This shaft turns a spin coater's plate holder at up to 6,000 rpm, with 3.2 N m in braking, and leads suction and drops of developer from its top out of its lower end; 150 a year. Heights in mm from the lower bearing's underside: bearings of bore 15 and width 9 stand at 0 and 121 with a sleeve between, and below them follow an M15 x 1 nut, 8 long, a pulley of bore 12 from -8.5 to -27.2 with an M5 set screw, and a 10 mm lip seal down to -37.7. Above, a 28 mm lip seal runs from 134 to 141, a pull-off shield of bore 24.5 sits at 143 on a 22 x 1.5 O-ring, and the holder rests at 148.5, with bores of 14 up to 154.5 and 12 up to 161.3, a 3 mm drive pin at 151.5, a 9.5 x 1.5 O-ring and an M5 screw from above.

Two lip seals run on this shaft in contact with developer, so it needs a steel that resists corrosion and also hardens. I turn it from 420, induction-harden it and grind the fits between centres. Both mouths of the bore have a 60-degree countersink, 6 mm across, as seats for these centres: in a sharp mouth they would bear on a mere edge, and at the top on the start of the M5 thread. The upper seat leaves 6.1 mm of that thread.

A 4.2 mm bore runs through all 201 mm, gun-drilled from both ends. Nothing can collect in it, and it is also the core for the M5 thread, 7 mm deep at the top. The lower end stands 2.3 mm below its seal, so drops fall clear.

The bearing seats are 15.005 mm. Between them the shaft is relieved to 14.6 mm, so a bearing is pressed only over the short seats. A 19 mm shoulder stops the upper bearing. The O-ring grooves are in the shaft, and a flat 0.8 mm deep takes the pulley's screw.

At the pulley seat, weakened by its flat, 3.2 N m gives about 12 MPa of shear.

The model, in OpenSCAD:

```openscad
// Spindle. Bored right through, so that what the vacuum draws in falls out under the seal.
// z = 0 lies 3 mm above the lower bearing's underside, so the brief's heights are 3 more than those here.

$fn = 96;
eps = 0.01;

M5_D = 5;
M5_CORE = 4.2;
CENTRE_D = 6;  // 60-degree seats for the grinding centres, across the mouth
BEARING_BORE = 15;
BEARING_W = 9;
SPIGOT_H = 3;
UPPER_BEARING_Z = 118;
SHOULDER_Z = UPPER_BEARING_Z + BEARING_W;
SHOULDER_D = 19;
SPLASH_Z = 140;
NOSE_Z = 145.5;
NOSE_D = 12;
SPINDLE_TOP = 158;
DRIVE_PIN_D = 3;
DRIVE_PIN_Z = 148.5;
NOSE_RING_Z = 155;
NOSE_FOOT_D = 14;
NOSE_FOOT_Z = 151.3;
NOSE_FILLET = 0.6;
NOSE_TAP = 7;
PULLEY_SEAT_D = 12;
PULLEY_TOP = -11.5;
JOURNAL_D = 10;
JOURNAL_TOP = -30.5;
SPINDLE_END = -43;
FLAT_DEPTH = 0.8;
FLAT_W = 6.35;
PULLEY_PLAY = 0.02;
NOSE_PLAY = 0.03;
TRACK_D = 28;  // the upper lip seal runs on the track
TRACK_Z = 129.5;
TRACK_FILLET = 0.6;
BEARING_SEAT_D = BEARING_BORE + 0.005;
SPINDLE_WAIST = [14.6, 14, 110];  // diameter, low, high
JOURNAL_RELIEF = [9.5, JOURNAL_TOP - 2, JOURNAL_TOP];
THREAD_RELIEF = [13.4, -SPIGOT_H - 1, 1 - SPIGOT_H];
SEAT_RELIEF = [14.5, SHOULDER_Z - 2, SHOULDER_Z];
NOSE_GROOVE = [9.6, NOSE_RING_Z - 1, NOSE_RING_Z + 1];
SPLASH_BORE = 24.5;
SPLASH_RING_Z = 142.5;
SPLASH_GROOVE = [22.1, SPLASH_RING_Z - 1, SPLASH_RING_Z + 1];
PULLEY_FLANGE_T = 1.2;
PULLEY_FACE = 16.3;
PULLEY_L = 2 * PULLEY_FLANGE_T + PULLEY_FACE;
BELT_Z = PULLEY_TOP - PULLEY_L / 2;
DRIVE_PIN_SEAT = DRIVE_PIN_D - 0.02;

pulley = PULLEY_SEAT_D - PULLEY_PLAY;
collar = SPLASH_BORE - 0.1;
foot = NOSE_FOOT_D - NOSE_PLAY;
nose = NOSE_D - NOSE_PLAY;
waist = SPINDLE_WAIST[0];
low = SPINDLE_WAIST[1];
high = SPINDLE_WAIST[2];

// A clockwise quarter of a fillet about (diameter, z), as (diameter, z) points.
function quarter(d, z, radius, start) =
    [for (i = [0:12]) let (a = start - 7.5 * i) [d + 2 * radius * cos(a), z + radius * sin(a)]];

// Half a section about z, through corners (diameter, z).
module turned(corners) {
    polygon([for (c = corners) [c[0] / 2, c[1]]]);
}

// Turns the section down to a diameter between two heights.
module groove(size) {
    translate([size[0] / 2, size[1]])
        square([size[0] / 2, size[2] - size[1]]);
}

module section() {
    difference() {
        turned(concat(
            [
                [0, SPINDLE_END], [JOURNAL_D - 1.6, SPINDLE_END], [JOURNAL_D, SPINDLE_END + 2], [JOURNAL_D, JOURNAL_TOP],
                [pulley - 1, JOURNAL_TOP], [pulley, JOURNAL_TOP + 0.5], [pulley, PULLEY_TOP],
                [BEARING_BORE - 1.4, PULLEY_TOP], [BEARING_BORE, PULLEY_TOP + 0.7], [BEARING_BORE, THREAD_RELIEF[1]],  // M15 x 1
                [BEARING_SEAT_D, THREAD_RELIEF[2]], [BEARING_SEAT_D, low], [waist, low + 1], [waist, high - 1],
                [BEARING_SEAT_D, high], [BEARING_SEAT_D, SHOULDER_Z], [SHOULDER_D, SHOULDER_Z]
            ],
            quarter(SHOULDER_D + 2 * TRACK_FILLET, TRACK_Z - TRACK_FILLET, TRACK_FILLET, 180),
            [
                [TRACK_D, TRACK_Z], [TRACK_D, SPLASH_Z - 2], [TRACK_D - 1.4, SPLASH_Z],
                [collar, SPLASH_Z], [collar, NOSE_Z - 0.5], [collar - 1, NOSE_Z]
            ],
            quarter(foot + 2 * NOSE_FILLET, NOSE_Z + NOSE_FILLET, NOSE_FILLET, 270),
            [
                [foot, NOSE_FOOT_Z - 0.5], [foot - 1, NOSE_FOOT_Z], [nose, NOSE_FOOT_Z],
                [nose, SPINDLE_TOP - 0.8], [nose - 1, SPINDLE_TOP], [0, SPINDLE_TOP]
            ]
        ));
        for (each_groove = [JOURNAL_RELIEF, THREAD_RELIEF, SEAT_RELIEF, SPLASH_GROOVE, NOSE_GROOVE])
            groove(each_groove);
    }
}

module spindle() {
    difference() {
        rotate_extrude()
            section();

        // bore, tapped at the nose
        translate([0, 0, SPINDLE_END - eps])
            cylinder(d = M5_CORE, h = SPINDLE_TOP - SPINDLE_END + 2 * eps);
        translate([0, 0, SPINDLE_TOP - NOSE_TAP])
            cylinder(d = M5_D, h = NOSE_TAP + eps);

        // seats for the grinding centres, in both mouths of the bore
        for (mouth = [[SPINDLE_END, 0], [SPINDLE_TOP, 180]])
            translate([0, 0, mouth[0]])
                rotate([mouth[1], 0, 0])
                    translate([0, 0, -eps])
                        cylinder(d1 = CENTRE_D + 2 * eps * tan(30), d2 = 0, h = CENTRE_D / 2 / tan(30) + eps);

        // drive pin's seat, on one side only
        translate([0, 0, DRIVE_PIN_Z])
            rotate([0, 90, 0])
                cylinder(d = DRIVE_PIN_SEAT, h = NOSE_D);

        // flat for the pulley's screw
        translate([PULLEY_SEAT_D / 2, 0, BELT_Z])
            cube([2 * FLAT_DEPTH, PULLEY_SEAT_D, FLAT_W], center = true);
    }
}

spindle();
```
